This pinion takes the drive from a small brushed motor into a servo's gear train. Heights are from the motor's front face.
- Shaft Ø0.8 mm, knurled to Ø0.86 mm from 1.2 to 2.8 mm, with a tapered tip; the pinion has to hold on it without glue.
- Drives a 45-tooth steel wheel, module 0.2, 20°, profile shift −0.3, at 5.4 mm centres; the wheel's face lies from 1.4 to 2.2 mm.
- A fixed deck ends at 1.2 mm; its Ø4 mm hole round the shaft holds the motor's nose, which ends at 1 mm. Another wheel sweeps overhead at 3.5 mm.
- 1.2 mN m at stall, 25,000 rpm free, greased.
- 50,000 a year, at very low cost.

Centres of 5.4 mm at module 0.2 make a tooth sum of 54, so the pinion has 9 teeth, shifted out by 0.3 to match the wheel. The shift also strengthens the roots: the root circle is 1.42 mm, which leaves a 0.31 mm rim round the 0.8 mm bore for the press on the knurl.

The tooth force is only 1.2 / 0.9 = 1.3 N, so free-cutting brass is enough. Teeth this fine come drawn along the rod; each pinion is then just drilled, chamfered and parted off, which suits the cost.

It is 1.6 mm long, the full length of the knurl. That is twice the wheel's face, and the extra length is there for grip. A 0.1 mm chamfer starts it on the shaft.

The part in FreeCAD (millimetres):

```python
"""Motor pinion. Origin in the middle of its lower end, 1.2 mm above the motor's front face; Z points away from the motor."""

import FreeCAD as App
import Part
from FreeCAD import Vector
from math import acos, cos, pi, radians, sin, tan

MODULE = 0.2
PINION = 9
SHIFT = 0.3
TIP_CUT = 0.05
BACKLASH = 0.015
GEAR_CHAMFER = 0.1
MOTOR_SHAFT_D = 0.8
MOTOR_PINION_L = 1.6


def polar(r, angle):
    return Vector(r * cos(angle), r * sin(angle), 0)


def tip_d(module, teeth, shift, tip_cut=0.0):
    return module * (teeth + 2 + 2 * shift - 2 * tip_cut)


def gear_outline(module, teeth, shift, tip_cut=0.0):
    """Involute teeth of 20 degrees, the first on +X."""
    alpha = radians(20)
    base, tip = module * teeth / 2 * cos(alpha), tip_d(module, teeth, shift, tip_cut) / 2
    root = module * (teeth / 2 + shift - 1.25)
    start = max(base, root)

    def half(r):
        at = acos(base / r)
        return (pi / 2 + 2 * shift * tan(alpha) - BACKLASH / module) / teeth + tan(alpha) - alpha - tan(at) + at

    flank = [(r, half(r)) for r in (start, start + 0.4 * (tip - start), tip)]
    step, foot = 2 * pi / teeth, half(start)
    edges = []
    for a in (k * step for k in range(teeth)):
        rising = [polar(r, a - h) for r, h in flank]
        falling = [polar(r, a + h) for r, h in reversed(flank)]
        if root < start:
            edges.append(Part.LineSegment(polar(root, a - foot), rising[0]).toShape())
        edges.append(Part.Arc(*rising).toShape())
        edges.append(Part.Arc(*(polar(tip, a + side * half(tip)) for side in (-1, 0, 1))).toShape())
        edges.append(Part.Arc(*falling).toShape())
        if root < start:
            edges.append(Part.LineSegment(falling[-1], polar(root, a + foot)).toShape())
        edges.append(Part.Arc(*(polar(root, a + h) for h in (foot, step / 2, step - foot))).toShape())
    return Part.Face(Part.Wire(edges))


def lead_in(d, size):
    """The chamfer at the mouth of a hole that runs toward +Z."""
    return Part.makeCone(d / 2 + size, d / 2, size)


# Teeth under module 0.3 come drawn on the rod instead of hobbed
pinion = gear_outline(MODULE, PINION, SHIFT, TIP_CUT).extrude(Vector(0, 0, MOTOR_PINION_L))
pinion = pinion.cut(Part.makeCylinder(MOTOR_SHAFT_D / 2, MOTOR_PINION_L))
pinion = pinion.cut(lead_in(MOTOR_SHAFT_D, GEAR_CHAMFER))

result = pinion
Part.show(result)
```
